- Sits inside the foot of a stair climber's column. It ties the two side plates together, backs up a latch spring and holds a cable gland.
- Datum: u up the column from its pivot, w toward its front, and the middle plane.
- Side plates: inner faces 67 mm either side of the middle. M5 screws come through them from outside at u 109 and u 198, both at w 9.
- Column front: its inner face is at w 22.
- Spring: 13 mm outside, pushing forward along w at u 160 in the middle, with its front end at w -4.5. It presses with up to about 90 N and needs a peg on an M5 thread.
- Gland: M16, at u 114, 44 mm to the right, with its cable entering from behind.
- The inside can't be reached with a spanner once it is in.
- Damp air; 600 a year.

All the fixings lie on three sides of a box, so a U folded from one sheet serves them. It is 1.5 mm DC01, laser-cut, bent twice and zinc-plated.

The web lies at w -4.5, where the spring ends, and the two flanges reach forward to w 18, short of the column's front. Outside it measures 133.4 mm, 0.3 less than the gap on each side; the screws draw the flanges tight.

It runs from u 97 to u 210, which leaves 12 mm beyond each screw. The five M5 holes are 6.4 mm, for clinch nuts, since no spanner gets in. The gland's hole is 16.3 mm. Across the 133 mm span the spring's 90 N bends the web by 3 N m, or about 75 MPa beside the middle hole.

The model, in build123d:

```python
"""Foot bracket. Stiffens the foot, seats the catch spring and holds the cable"""

import math
from build123d import *

SCREWED_PLAY = 0.3
COLUMN_Y = 72
COLUMN_T = 2
CHEEK_T = 3
BACK_T = 1.5
CHEEK_Y = COLUMN_Y - COLUMN_T - CHEEK_T
FOOT_SCREWS = ((109, 9), (198, 9))
FOOT_GLAND = (114, 44)
CATCH_SPRING_U = 160
BRACKET_W = -4.5
CLINCH = {4: (5.4, 7.9, 2), 5: (6.4, 8.7, 2), 6: (8.7, 11, 4)}  # hole, body, height


def polar(centre, radius, angle):
    return (centre[0] + radius * math.cos(math.radians(angle)), centre[1] + radius * math.sin(math.radians(angle)))


def bearing_to(a, b):
    return math.degrees(math.atan2(b[1] - a[1], b[0] - a[0]))


def outline(*corners):
    """A face through corners (x, y), or (x, y, radius) where one is rounded."""
    points, ends, arcs = [Vector(*c[:2]) for c in corners], [], []
    for k, corner in enumerate(corners):
        here, radius = points[k], corner[2] if len(corner) > 2 else 0
        back, on = (points[k - 1] - here).normalized(), (points[(k + 1) % len(points)] - here).normalized()
        half = math.radians(back.get_angle(on)) / 2
        reach = radius / math.tan(half) if radius else 0
        ends.append((here + back * reach, here + on * reach))
        arcs.append(radius and Edge.make_three_point_arc(ends[k][0], here + (back + on).normalized() * (radius / math.sin(half) - radius), ends[k][1]))
    edges = []
    for k, arc in enumerate(arcs):
        if (ends[k][0] - ends[k - 1][1]).length > 1e-6:
            edges.append(Edge.make_line(ends[k - 1][1], ends[k][0]))
        if arc:
            edges.append(arc)
    face = Face(Wire(edges))
    return face if face.normal_at().Z > 0 else -face


def strip(thickness, radius, *path):
    """The section of a bent sheet that lies to the left of the path; a third value is that bend's own inside radius."""
    ways = [bearing_to(a, b) for a, b in zip(path, path[1:])]
    face, back = [], []
    for point, before, after in zip(path, [ways[0], *ways], [*ways, ways[-1]]):
        turn, inside = (after - before + 180) % 360 - 180, point[2] if len(point) > 2 else radius
        radii = (0, 0) if turn == 0 else (inside + thickness, inside) if turn > 0 else (inside, inside + thickness)
        face.append((*point[:2], radii[0]))
        back.append((*polar(point, thickness / math.cos(math.radians(turn / 2)), before + turn / 2 + 90), radii[1]))
    return outline(*face, *back[::-1])


class Through(Cylinder):
    """A hole through everything along z."""

    def __init__(self, diameter):
        super().__init__(diameter / 2, 2000, mode=Mode.SUBTRACT)


def across(x, z):
    """The place of a hole along y."""
    return Plane((x, 0, z), x_dir=(1, 0, 0), z_dir=(0, 1, 0))


def u_section(thickness, half_width, floor, top, radius=None):
    """A channel's section: outside half width, its web's outer face, and where its flanges end."""
    way = 1 if top > floor else -1
    return strip(thickness, radius or thickness, (-way * half_width, top), (-way * half_width, floor), (way * half_width, floor), (way * half_width, top))


low, high = FOOT_SCREWS[0][0] - 12, FOOT_SCREWS[1][0] + 12
with BuildPart() as bracket:
    extrude(Plane.YZ.offset(low) * u_section(BACK_T, CHEEK_Y - SCREWED_PLAY, BRACKET_W, 18), high - low)
    with Locations(*(across(*screw) for screw in FOOT_SCREWS), Location((CATCH_SPRING_U, 0))):
        Through(CLINCH[5][0])
    with Locations(FOOT_GLAND):
        Through(16.3)

result = bracket.part
```
